Eight small white lamps on a toy's circuit board shine upwards. This part must spread their light into four glowing lines on the roof. Sizes in mm; z from the floor, y to the nose.
- Board: top face at z 21, tail edge at y -22.
- Two canopy bosses, 3.1 across, stand on the board at (0, 12.3) and (0, -14).
- Roof: 0.95 thick, ridge outside at z 26.4 (y 17), 28.4 (y -5) and 24.6 (y -27), falling to both sides, by 2.8, 2.6 and 1.7 at 9.5 from the middle.
- Slots in the roof, 1.5 to 2.7 wide, mirrored left and right. Outer pair through (9, 18.2), (10.6, 12.2), (8.8, -2.6), (8, -25.2); inner pair through (5.4, 17.1), (6.4, 11.2), (4.6, -3.4), (3.4, -25.8).
- A 1.1 aerial wire passes at (0, -20.5), about z 22.6, and must stay there.
- Assembled from below, held without extra fasteners.
- 200,000 a year.

The light must leave evenly along each line, not as eight dots, so the material is an opal, diffusing SAN. With eight lamps that is not enough. Two to a rib, they stand about 22 mm apart and at most 4.3 mm below it, so halfway between them the rib gets less than 4% of the direct light that it gets right above one, and the dots still show. So the board's designer is asked for a lamp about every 3 mm along each rib, some 60 in all, which share the current of the eight. Lamps blend once they stand about as close together as the glowing face lies above them, and at the outer ribs' front ends that is only 2.8 mm. Reckoned at that face, the direct light halfway between lamps 3 mm apart is about 90% of the peak. Where a rib lies close to its lamps it catches about twice as much of their light as at mid-length, so those lamps need larger resistors. To carry lamps under the outer ribs, the board must also reach 11.3 from the middle between y 7 and 15 and still 9.8 at y 18, and y -25 at its tail, where it must still be 8.8 from the middle to each side. The board still lacks the added lamps and this larger outline, and until it has them the lines stay dotted. At full height these ribs would come down to z 20.9 in front, below the board's top face, and within 0.5 mm of it at their tails. So their undersides are cut flat at z 22, which leaves 0.6 mm above lamps 0.4 mm high. Injection moulding makes all four ribs in one piece.

The ribs follow the slots with about 0.2 mm of play a side and stand 0.7 mm proud of the roof, with edges rounded to 0.45 mm. Three ties under the roof, 2 mm wide and 1 mm thick, join them at y 12.3, -14 and -20.5. They follow the roof's curve, so the guide lies close against it. The sides of the ribs and ties are up to 2.8 mm high and would drag in the mould if they were upright. So they have 1° of draft, narrowing upwards, which makes a rib 0.05 mm a side slimmer at its top than at its underside.

Two sleeves, 5.3 mm outside and 3.3 mm inside, slip over the canopy's bosses. They reach down to z 21, so the board traps the guide against the roof once it is screwed on, and no fastener is needed. Two small prongs below the rear tie form a fork. Its gap is 1.2 mm at the mouth and narrows upwards, so it wedges the 1.1 mm aerial wire.

The part in CadQuery (millimetres):

```python
"""Light guide."""

import math

import cadquery as cq

SEAM = 18.5  # height of the parting between canopy and lower shell
WALL = 0.95
PLAY = 0.1
ROOF = [(-38, 20.8, 1), (-27, 24.6, 4.6), (-16, 27.2, 6.6), (-5, 28.4, 7.2), (6, 28.1, 7.7), (17, 26.4, 7.8), (28, 23, 7.4)]  # y, ridge height, fall to ROOF_HALF
ROOF_HALF, ROOF_SAG = 19, 0.36  # share of the fall that is reached half way out
AERIAL_D = 1.1
OUTER_RIB = [(9, 18.2, 1.8), (10.1, 15.8, 2.2), (10.6, 12.2, 2.3), (9.8, 7.8, 2.3), (9, 3, 2.1), (8.8, -2.6, 1.9), (8.9, -8.8, 1.7), (8.8, -14.8, 1.5), (8.4, -20.6, 1.3), (8, -25.2, 1.2)]  # x, y, width
INNER_RIB = [(5.4, 17.1, 2), (6.1, 14.6, 2.2), (6.4, 11.2, 2.3), (5.7, 6.8, 2.2), (4.7, 2, 2), (4.6, -3.4, 1.9), (4.8, -9.6, 1.7), (4.7, -15.4, 1.5), (4, -21.1, 1.3), (3.4, -25.8, 1.1)]
RIB_PROUD, RIB_ROUND = 0.7, 0.45
DRAFT = 0.105  # how far the sides of ribs and ties lean in over 6 mm of height: one degree
LAMP_ROOM = 1  # least height of the ribs above the board, for lamps 0.4 high
TIE_Y, TIE_W, TIE_T, SLEEVE_D = -20.5, 2, 1, 5.3  # ties of the light guide
BOSS_D = 3.1
BOARD_Z = 20.2
BOARD_T = 0.8
BOARD_SCREWS = [(0, 12.3), (0, -14)]


def make_roof_solid():
    sections = [
        cq.Workplane("XZ", origin=(0, y, 0))
        .moveTo(-ROOF_HALF, ridge - fall)
        .threePointArc((-ROOF_HALF / 2, ridge - ROOF_SAG * fall), (0, ridge))
        .threePointArc((ROOF_HALF / 2, ridge - ROOF_SAG * fall), (ROOF_HALF, ridge - fall))
        .lineTo(ROOF_HALF, 8)
        .lineTo(-ROOF_HALF, 8)
        .close()
        .val()
        for y, ridge, fall in ROOF
    ]
    return cq.Solid.makeLoft(sections)


roof_solid = make_roof_solid()


def roof(lift):
    """All that lies under the canopy's roof, raised by lift."""
    return roof_solid.moved(cq.Location((0, 0, lift)))


def under_roof(depth):
    """All that lies deeper than depth inside the sloping roof."""
    return roof(-1.1 * depth)


def rib_outline(rows, grow, z):
    """A wavy rib in plan."""
    points = [cq.Vector(x, y, 0) for x, y, _ in rows]
    parameters = [0.0]  # chord lengths along the rib
    for a, b in zip(points, points[1:]):
        parameters.append(parameters[-1] + (b - a).Length)
    middle = cq.Edge.makeSpline(points, parameters=parameters)
    ways = [middle.tangentAt(t, mode="parameter") * (row[2] / 2 + grow) for t, row in zip(parameters, rows)]
    up = cq.Vector(0, 0, 1)
    left = [at + up.cross(way) for at, way in zip(points, ways)]
    right = [at - up.cross(way) for at, way in zip(points, ways)]
    return (
        cq.Workplane("XY", origin=(0, 0, z))
        .spline(left)
        .threePointArc(points[-1] + ways[-1], right[-1])
        .spline(right[::-1])
        .threePointArc(points[0] - ways[0], left[0])
        .close()
        .val()
    )


def make_light_guide():
    board_top = BOARD_Z + BOARD_T

    # drafted, narrowing upwards
    lofts = [
        cq.Solid.makeLoft([rib_outline(rows, DRAFT, SEAM), rib_outline(rows, -DRAFT, SEAM + 12)])
        for rows in (OUTER_RIB, INNER_RIB)
    ]
    ribs = (
        cq.Workplane(obj=cq.Compound.makeCompound(lofts))
        .mirror("YZ", union=True)
        .intersect(cq.Workplane(obj=roof(RIB_PROUD)))
    )
    ribs = ribs.edges().filter(lambda e: e.BoundingBox().zmin > SEAM + 1).fillet(RIB_ROUND)

    # ties under the roof
    ties = cq.Workplane("XY", origin=(0, 0, SEAM))
    for y in (*(y for _, y in BOARD_SCREWS), TIE_Y):
        half = min(OUTER_RIB, key=lambda row: abs(row[1] - y))[0]
        ties = ties.moveTo(0, y).rect(2 * half, TIE_W + 2 * DRAFT)
    below_ties = cq.Workplane(obj=under_roof(WALL + TIE_T))
    guide = ties.extrude(12, taper=1).cut(below_ties)

    # sleeves round the canopy's bosses: the board holds them against the roof
    for x, y in BOARD_SCREWS:
        foot = cq.Vector(x, y, board_top)
        sleeve = cq.Solid.makeCone(SLEEVE_D / 2, SLEEVE_D / 2 + 0.15, 9, foot)
        bore = cq.Solid.makeCone(BOSS_D / 2 + PLAY, BOSS_D / 2 + PLAY + 0.15, 9, foot)
        guide = guide.union(cq.Workplane(obj=sleeve)).cut(cq.Workplane(obj=bore))

    # fork in which the aerial is wedged
    spread = 2 * 5 * math.tan(math.radians(3))  # the prongs widen upwards, with sharp corners
    fork = (
        cq.Workplane("XY", origin=(AERIAL_D / 2 + 0.55, TIE_Y, board_top))
        .rect(1, TIE_W - 0.7)
        .workplane(offset=5)
        .rect(1 + spread, TIE_W - 0.7 + spread)
        .loft(ruled=True)
        .mirror("YZ", union=True)
    )
    guide = guide.union(fork).intersect(cq.Workplane(obj=under_roof(WALL + 0.03)))
    guide = guide.union(ribs.cut(below_ties))

    # room for the lamps under the outer ribs' low ends
    lamp_room = (
        cq.Workplane("XY", origin=(0, 0, SEAM))
        .pushPoints([(-10, 0), (10, 0)])
        .box(8, 60, board_top + LAMP_ROOM - SEAM, centered=(True, True, False))
    )
    return guide.cut(lamp_room)


result = make_light_guide()
```
